This part closes a target aircraft's V-shaped tube body just ahead of the tail and carries the tailplane's front cross bar. Take the keel tube's axis as datum. Two longerons lie 63 mm each side and 120 mm above it; all three tubes are 16 mm, and they cross the part's plane at 11 degrees (longerons) and 16 degrees (keel) from square. The 7.5 mm cross bar is welded to the rear face 97 mm up and brings 530 N. A 16 mm upright fin socket is welded to the front face. Two 6 mm control rods pass, one 35 mm to port and 127 mm up, the other 33 mm to starboard and 117 mm up, and need a few millimetres of free space all round. Cloth is stretched over the tubes outside. We need 4,800 yearly.

One flat plate can join three tubes, a bar and a socket, so this is 1.5 mm S355 sheet, welded on all sides. It is a triangle whose corners are scalloped for the tubes. The keel's scallop is a short slot rather than a circle, because the tube passes at a slant.

The edges stand 4 mm outside the lines between tube centres. The cloth lies 8 mm outside them, so it never rubs on the plate.

The rods pass at the top edge, so they get open notches 18 mm wide and 17 deep. On its way to a longeron the bar's load crosses the slanting neck between notch and sloping edge: 20 mm, or 30 mm². If the longerons take the whole load, half of it, 265 N, gives 9 MPa there. It also acts 13.6 mm to the side of that neck's middle, which adds 36 MPa of bending. S355 yields at 355 MPa, so 45 MPa is harmless. There is also a 30 mm hole on the centre line.

Laser cutting makes the scallops, notches and hole in one pass, and nothing needs bending.

The part in FreeCAD (millimetres):

```python
"""Tail bulkhead. The plate's x points to port and its y up from the ground, so the keel tube's axis, the brief's datum, is at y = 1157.4. Its front face is z = 0."""

import math
import FreeCAD as App
import Part
from FreeCAD import Vector

PORT, STARBOARD = 1, -1
SIDES = (PORT, STARBOARD)
DECK_Z, LEAN = 1302, 0.53  # longeron centres; half width for each mm of depth
LONGERON_D = 16
DOOR_REAR_Y, STERN_Y = 1876, 2555
KEEL_Z = (1040, 1237)  # at those two stations
STERN_DECK_Z = 1260
SOCKET_OD = 16
BULKHEAD_T, BULKHEAD_RIM = 1.5, 4
FIN_FRONT = 2272


def at(tube, y):
    a, b = tube
    return a + (b - a) * ((y - a.y) / (b.y - a.y))


def heading(tube):
    a, b = tube
    return (b - a).normalize()


KEEL = [Vector(0, y, z) for y, z in zip((DOOR_REAR_Y, STERN_Y), KEEL_Z)]
LONGERON = [Vector(LEAN * (z - keel.z), keel.y, z) for keel, z in zip(KEEL, (DECK_Z, STERN_DECK_Z))]

TAIL_BULKHEAD_Y = FIN_FRONT + SOCKET_OD / 2


def scallop_radius(tube):
    lean = math.acos(heading(tube).y)
    return round(LONGERON_D / 2 / math.cos(lean) + BULKHEAD_T / 2 * math.tan(lean), 1)


def hole(x, y, r):
    return Part.makeCylinder(r, 3 * BULKHEAD_T, Vector(x, y, -2 * BULKHEAD_T))


def slot(x, y, length, width):
    """An upright slot through the plate, centred on x, y."""
    r, h, z = width / 2, (length - width) / 2, -2 * BULKHEAD_T
    a, b = Vector(x + r, y - h, z), Vector(x + r, y + h, z)
    c, d = Vector(x - r, y + h, z), Vector(x - r, y - h, z)
    wire = Part.Wire([
        Part.LineSegment(a, b).toShape(),
        Part.Arc(b, Vector(x, y + h + r, z), c).toShape(),
        Part.LineSegment(c, d).toShape(),
        Part.Arc(d, Vector(x, y - h - r, z), a).toShape(),
    ])
    return Part.Face(wire).extrude(Vector(0, 0, 3 * BULKHEAD_T))


def bulkhead(y, holes):
    """A plate that fills the section at y, scalloped for longerons and keel. It is drawn as seen from the front."""
    edge, low = at(LONGERON, y + BULKHEAD_T / 2), at(KEEL, y + BULKHEAD_T / 2)
    tubes = [Vector(-edge.x, edge.z, 0), Vector(0, low.z, 0), Vector(edge.x, edge.z, 0)]
    section = Part.Face(Part.makePolygon(tubes + tubes[:1]))
    plate = section.makeOffset2D(BULKHEAD_RIM).extrude(Vector(0, 0, -BULKHEAD_T))
    cutters = [hole(side * edge.x, edge.z, scallop_radius(LONGERON)) for side in SIDES]
    cutters.append(slot(0, low.z, 2 * scallop_radius(KEEL), LONGERON_D))  # the keel passes at a slant
    cutters += [hole(x, z, d / 2) for x, z, d in holes]
    return plate.cut(cutters)


piece = bulkhead(TAIL_BULKHEAD_Y, [(0, 1220, 30)])
piece = piece.cut([slot(side * 33, 1280, 32, 18) for side in SIDES])  # push rods

result = piece
Part.show(result)
```
